The servo in our aircraft's wing moves the aileron by a pushrod. I need the piece inside the aileron that takes the rod's pull: one for each side, alike, 300 a year.

Origin: the hinge axis, with the aileron's chord plane level. The hinge is a 3 mm carbon rod on which the aileron turns. The 0.9 mm skins have a nose of 10.7 mm radius about the axis here, and meet 71 mm behind it. The lower skin has a slot for you, 3.4 mm wide, from 0.5 mm ahead of the axis to 16 behind.

The rod's clevis has a gap of 3.3 mm and a 2 mm pin, which must lie 6.1 mm behind the axis and 19.7 below it. The servo can pull with 75 N. It works outdoors, from -25 to 45 °C.

A horn screwed to a 0.9 mm skin would tear it. So horn and rib are one flat piece: the rib is bonded to both skins, and its lower part comes out through the slot.

Phenolic laminate, 3 mm thick, fits the clevis with 0.3 mm to spare. It is laser-cut, hinge hole included. The hinge hole is 3.2 mm, for free turning on the rod, and the clevis pin's is 2.05, for little play. A laser is true only to about 0.1 mm in this sheet, so the pin's hole is cut at 1.8 mm and reamed to size.

The rib follows the skins' inside with 0.1 mm for glue. It stops 63 mm behind the axis, where only 2 mm of height are left.

Outside, the horn is about 12 mm wide at the skin. There 75 N at 9 mm bend it with 675 N mm on 76 mm³, or 9 MPa. The pin presses on its hole with 75 / (2 x 3) = 12.5 MPa. Both are low for this laminate. At least 3.6 mm of material lie round the pin's centre.

CAD program (OpenSCAD, mm):

```openscad
// Aileron horn. It is drawn lying flat: x points forward, y up, and z along the hinge from the middle of its thickness.

$fn = 96;

RIB_T = 3;
HORN_HOLE = [-5, -20];
HINGE_D = 3;
HINGE_PLAY = 0.2;

droop = 3.132;  // angle of the aileron's chord to its hinge plane
nose = 9.698;   // radius around the hinge
end = -62.862;  // x of the rib's blunt end, 2 high

eye = [HORN_HOLE[0] * cos(droop) + HORN_HOLE[1] * sin(droop),
       HORN_HOLE[1] * cos(droop) - HORN_HOLE[0] * sin(droop)];
eye_d = 2.05;

module rib() {
    hull() {
        circle(r = nose);
        translate([end, -1]) square([1, 2]);
    }
}

module horn() {
    r = 3;
    back = -14;
    front = -1.5;
    bend = -10;  // the back edge slants below this height
    tip = eye - [3.6, 3.6];
    corner = 90 + atan((tip[0] - back) / (bend - tip[1]));
    hull() {
        polygon([[back, 0], [back, bend], [front, bend], [front, 0]]);
        translate([tip[0] + r / tan(corner / 2), tip[1] + r]) circle(r = r);
        translate([front - r, tip[1] + r]) circle(r = r);
    }
}

linear_extrude(height = RIB_T, center = true)
    difference() {
        union() {
            rib();
            horn();
        }
        translate(eye) circle(d = eye_d);
        circle(d = HINGE_D + HINGE_PLAY);
    }
```
